Along the foot of a clean-room machine, a removable kick strip closes the front from the floor up to covers that begin 106 mm above it. It fills a run of 2890 mm between the next strip on the right and a tower on the left, in front of a sheet with M6 nuts 45 mm above the floor at 80, 880, 1830 and 2790 mm from the right end, and the seam between two covers, 1745 mm from that end, should run on down through it. It meets mops, floor cleaner and shoes; six are needed a year.

A flat strip is enough here, since the sheet behind backs it over its whole length. It is laser-cut from 3 mm 304, which stands up to kicks and floor cleaner.

At 103 mm high it leaves a 3 mm gap under the covers. At 2887 mm long it stands 1.5 mm short at each end, so it lifts off without touching its neighbours. Four 6.6 mm holes take the M6 screws.

The covers' seam is carried down as a 3 mm slit from the top edge to 20 mm above the floor. Two separate strips would show the same line, but there would be two pieces to align and screw on. The 20 mm left at the bottom keeps this one whole.

The model, in build123d:

```python
"""Front plinth, seen from the front. x = 0 lies 770 mm to the right of the right end of its run, y = 0 is the floor, and z = 0 is its front face."""

from collections import namedtuple
from build123d import *

PLINTH = 105
CLEAR = {3: 3.4, 4: 4.5, 5: 5.5, 6: 6.6, 8: 9}
SKIN = 3
SEAM = 3
Tower = namedtuple("Tower", "name x deep port")  # right side, depth, and the port from that side
NEAR = Tower("Near", -3660, 520, -740)
PLINTH_SEAMS, PLINTH_SCREWS = (-770, -2515), [(x, 45) for x in (-85, -690, -850, -1650, -2600, -3560)]
LOW = (Align.CENTER, Align.CENTER, Align.MIN)


def outline(corners, plane=Plane.XY):
    """A face through corners (u, v); a third value rounds the corner, or chamfers it if negative."""
    turning = sum(a[0] * b[1] - a[1] * b[0] for a, b in zip(corners, [*corners[1:], corners[0]]))
    with BuildSketch(plane) as sketch:
        Polygon(*[c[:2] for c in (corners if turning > 0 else corners[::-1])], align=None)
        for u, v, size in [c for c in corners if len(c) > 2 and c[2]]:
            corner = sketch.vertices().sort_by_distance((u, v, 0))[0]
            fillet(corner, size) if size > 0 else chamfer(corner, -size)
    return sketch.sketch


def raise_up(face, z0, z1, mode=Mode.ADD):
    """Extrudes a face of the XY plane from z0 to z1."""
    extrude(face.moved(Pos(0, 0, z0)), z1 - z0, dir=(0, 0, 1), mode=mode)


def box_face(x0, y0, x1, y1, radius=0):
    return outline([(x0, y0, radius), (x1, y0, radius), (x1, y1, radius), (x0, y1, radius)])


def block(x0, y0, x1, y1, z0, z1, radius=0, mode=Mode.ADD):
    raise_up(box_face(x0, y0, x1, y1, radius), z0, z1, mode)


def window(x0, y0, x1, y1, radius=0, at=Location()):
    """An opening through a sheet that lies in the XY plane of a frame."""
    extrude(box_face(x0, y0, x1, y1, radius).moved(at), 21, both=True, mode=Mode.SUBTRACT)


def bores(d, points, z0, z1, at=Location(), mode=Mode.SUBTRACT):
    """Round holes (or pins) at points of a frame, from z0 to z1 along its Z."""
    with Locations(*[at * Pos(x, y, min(z0, z1)) for x, y in points]):
        Cylinder(d / 2, abs(z1 - z0), align=LOW, mode=mode)


def plinth_screws(right, left):
    return [(x, z) for x, z in PLINTH_SCREWS if left < x < right]


right = PLINTH_SEAMS[0]
left = NEAR.x

with BuildPart() as plinth:
    block(left + SEAM / 2, 0, right - SEAM / 2, PLINTH - 2, -SKIN, 0)
    bores(CLEAR[6], plinth_screws(right, left), -SKIN, 0)
    for x in [x for x in PLINTH_SEAMS if left < x < right]:  # a seam within its length is cut as a slit
        window(x - SEAM / 2, 20, x + SEAM / 2, PLINTH)

result = plinth.part
```
